A motor's encoder needs a cover that also clamps its circuit board. All heights are from the motor's rear face.
- Base: a disc 27.2 mm across and 2.2 mm thick, which centres the cover.
- Board: rests on two pillars, back face at 14.0 mm. Its tongue, 14.5 mm wide, reaches 13 mm from the axis at 180°.
- Screws: two M2 x 20, heads 4 mm across and 1.6 mm high, 9.8 mm from the axis at 90° and 270°. The motor's threads, 0 to 3 mm below its rear face, must be used fully. Each pulls with about 125 N, all through the board.
- Plug: enters sideways below the tongue. A sill on the base, 16.2 mm wide at its foot, fills the opening up to 7.9 mm.
- Live solder tabs begin 15.4 mm from the axis.
- Height limit: 30 mm.
- 105 °C; 10,000 a year.

To clamp the board, the cap must not come to rest anywhere else. So its rim stops 0.4 mm above the motor, and two bosses reach from the roof down to 14.0 mm, right over the pillars.

The screw heads sit at 16.2 mm. A 20 mm screw then reaches 3.8 mm below the motor's face and uses the whole 3 mm of thread. Under each head 2.2 mm of plastic is left, pressed with about 125 / 8.8 = 14 MPa. With the roof at 18 mm the heads lie 0.2 mm below it.

The cap is 30 mm across, 0.4 mm clear of the tabs. Its 1.3 mm wall leaves 27.4 mm inside, an easy fit on the base. Glass-filled PBT insulates and holds its clamp at 105 °C.

The notch for the plug is 16.4 mm wide at the foot, reaches to 14.3 mm, just past the board's tongue, and narrows by 3° a side. So the mould's core can form it with a plain shut-off, without a slide. The walls have 0.7° of draft.

The model, in CadQuery:

```python
"""Encoder cap. Its two bosses bear on the board, over the base's pillars; the screws' heads lie sunk in its roof."""

import math
import cadquery as cq

SCREW_R = 9.8
CAP_D, CAP_LENGTH, CAP_EDGE, CAP_DRAFT = 30, 18, 1.2, 0.7
CAP_WALL, CAP_GAP = 1.3, 0.4  # the rim stays off the motor, so that the screws clamp the board
CAP_BOSS_D, CAP_BOSS_ROOT_D, HEAD_ROOM_D, HEAD_SEAT = 5, 6, 4.3, 16.2
WINDOW_WIDTH, WINDOW_TOP, WINDOW_DRAFT = 16.4, 14.3, 3
BASE_PARTING = 1
PILLAR_BORE = 2.2
PILLAR_HEIGHT = 12.4
BOARD_THICK = 1.6


def lean(height, angle):
    """What a drafted wall moves over its height."""
    return height * math.tan(math.radians(angle))


def window_outline(top):
    """The notch in the cap's wall for the plug, seen from the side."""
    foot = WINDOW_WIDTH / 2
    head = foot - lean(top - BASE_PARTING, WINDOW_DRAFT)
    return (
        cq.Workplane("YZ")
        .polyline([(-foot, 0), (foot, 0), (foot, BASE_PARTING), (head, top), (-head, top), (-foot, BASE_PARTING)])
        .close()
    )


inside, roof, board = CAP_D - 2 * CAP_WALL, CAP_LENGTH - CAP_WALL, PILLAR_HEIGHT + BOARD_THICK
top, inside_top = CAP_D - 2 * lean(CAP_LENGTH, CAP_DRAFT), inside - 2 * lean(roof, CAP_DRAFT)
screws = [(0, SCREW_R), (0, -SCREW_R)]

corners = [(inside, CAP_GAP), (CAP_D, CAP_GAP), (top, CAP_LENGTH), (0, CAP_LENGTH), (0, roof), (inside_top, roof)]
cap = (
    cq.Workplane("XZ")
    .polyline([(d / 2, z) for d, z in corners])
    .close()
    .revolve(360, (0, 0), (0, 1))
)
cap = cap.faces("|Z").faces(">Z[-2]").edges("%CIRCLE").fillet(0.5)
cap = cap.faces(">Z").edges("%CIRCLE").fillet(CAP_EDGE)

for x, y in screws:
    boss = cq.Solid.makeCone(CAP_BOSS_D / 2, CAP_BOSS_ROOT_D / 2, roof - board, pnt=cq.Vector(x, y, board))
    cap = cap.union(cq.Workplane(obj=boss))

cap = (
    cap.faces(">Z")
    .workplane(origin=(0, 0, CAP_LENGTH))
    .pushPoints(screws)
    .cboreHole(PILLAR_BORE, HEAD_ROOM_D, CAP_LENGTH - HEAD_SEAT)
)
cap = cap.cut(window_outline(WINDOW_TOP).extrude(-CAP_D))

result = cap
```
